Pupils read hundreds of grams from this scale on the front face of a balance's bar, which leans back 17° and runs from 22.5 to 200.5 mm from the fulcrum, 13 mm high along the slope. Figures 0 to 500 g need a line each, the first 49 mm from the fulcrum and the others every 25.4 mm; notches in the bar, not the scale, place the sliding weight. That weight's lip hides the top 2.5 mm of the face, and its 2 mm pin passes 0.5 mm in front of the face's foot, up to 1.5 mm high; 20,000 scales a year, used indoors.

Since the notches place the weight, the scale only has to show which notch it is in. A strip of white polycarbonate film, cut, marked and stuck on, is accurate enough and leaves the bar's casting plain.

The strip is 166.5 mm long, from 30.5 to 197 mm, so it stops short of both ends of the bar. It is 9 mm wide and starts 1.2 mm up the slope, which puts its upper edge at 10.2 mm, just under the lip's edge at 10.6 mm. At 0.5 mm thick it is nominally about 0.4 mm clear of the passing pin.

Six lines, 0.3 mm wide and 4 mm long, hang from near the upper edge, next to the weight's index. They are sunk 0.3 mm into the film, so rubbing does not wipe them off.

Six bare grooves in white film would all look alike and would not show which notch the weight is in. So each line has its figure below it, 0 to 500, 3 mm high in the 4.7 mm free there and sunk 0.3 mm like the lines. The figures are made of straight strokes 0.4 mm wide, and the three-digit ones take up 6.6 mm of the 25.4 mm between lines. Lines and figures are filled with black paint, a water-based one because solvents can craze polycarbonate.

CAD program (CadQuery, mm):

```python
"""Middle strip."""

import cadquery as cq

SCALES = {"front": (37, 1.52, 100), "middle": (49, 25.4, 5), "rear": (39.5, 14.7, 10)}  # zero, pitch, divisions
STRIP_X = (30.5, 197)
STRIP_W = 9
STRIP_T = 0.5
TICK_W, TICK_DEEP = 0.3, 0.3
FIGURE_W, FIGURE_H, FIGURE_STEP, STROKE = 1.8, 3, 2.4, 0.4  # of one digit
DIGITS = {  # corners of each digit's stroke, from its middle, in half widths and half heights
    "0": [(-1, -1), (1, -1), (1, 1), (-1, 1), (-1, -1)],
    "1": [(0, -1), (0, 1)],
    "2": [(-1, 1), (1, 1), (1, 0), (-1, 0), (-1, -1), (1, -1)],
    "3": [(-1, 1), (1, 1), (1, 0), (-1, 0), (1, 0), (1, -1), (-1, -1)],
    "4": [(-1, 1), (-1, 0), (1, 0), (1, 1), (1, -1)],
    "5": [(1, 1), (-1, 1), (-1, 0), (1, 0), (1, -1), (-1, -1)],
}


def ticks(name):
    """(x, length) of each line, from the strip's upper edge."""
    zero, pitch, count = SCALES[name]  # on the notched bars a line stands for each figure
    return [(zero + k * pitch, 4 if name != "front" or k % 5 == 0 else 2.8) for k in range(count + 1)]


name = "middle"

strip = cq.Workplane("XY", origin=(STRIP_X[0], 0, 0)).box(
    STRIP_X[1] - STRIP_X[0], STRIP_W, STRIP_T, centered=False
)
for long in {long for _, long in ticks(name)}:
    strip = strip.cut(
        cq.Workplane("XY", origin=(0, 0, STRIP_T))
        .pushPoints([(x, STRIP_W - 0.3 - long / 2) for x, own in ticks(name) if own == long])
        .rect(TICK_W, long)
        .extrude(-TICK_DEEP)
    )

# Figures in hundreds, midway between the lines and the lower edge; lines and figures are filled with black paint
wide, high = (FIGURE_W - STROKE) / 2, (FIGURE_H - STROKE) / 2
for k, (x, long) in enumerate(ticks(name)):
    figure = str(100 * k)
    for place, digit in enumerate(figure):
        mid_x = x + (place - (len(figure) - 1) / 2) * FIGURE_STEP
        mid_y = (STRIP_W - 0.3 - long) / 2
        for (x0, y0), (x1, y1) in zip(DIGITS[digit], DIGITS[digit][1:]):
            strip = strip.cut(
                cq.Workplane("XY", origin=(mid_x + (x0 + x1) / 2 * wide, mid_y + (y0 + y1) / 2 * high, STRIP_T))
                .rect(abs(x1 - x0) * wide + STROKE, abs(y1 - y0) * high + STROKE)
                .extrude(-TICK_DEEP)
            )

result = strip
```
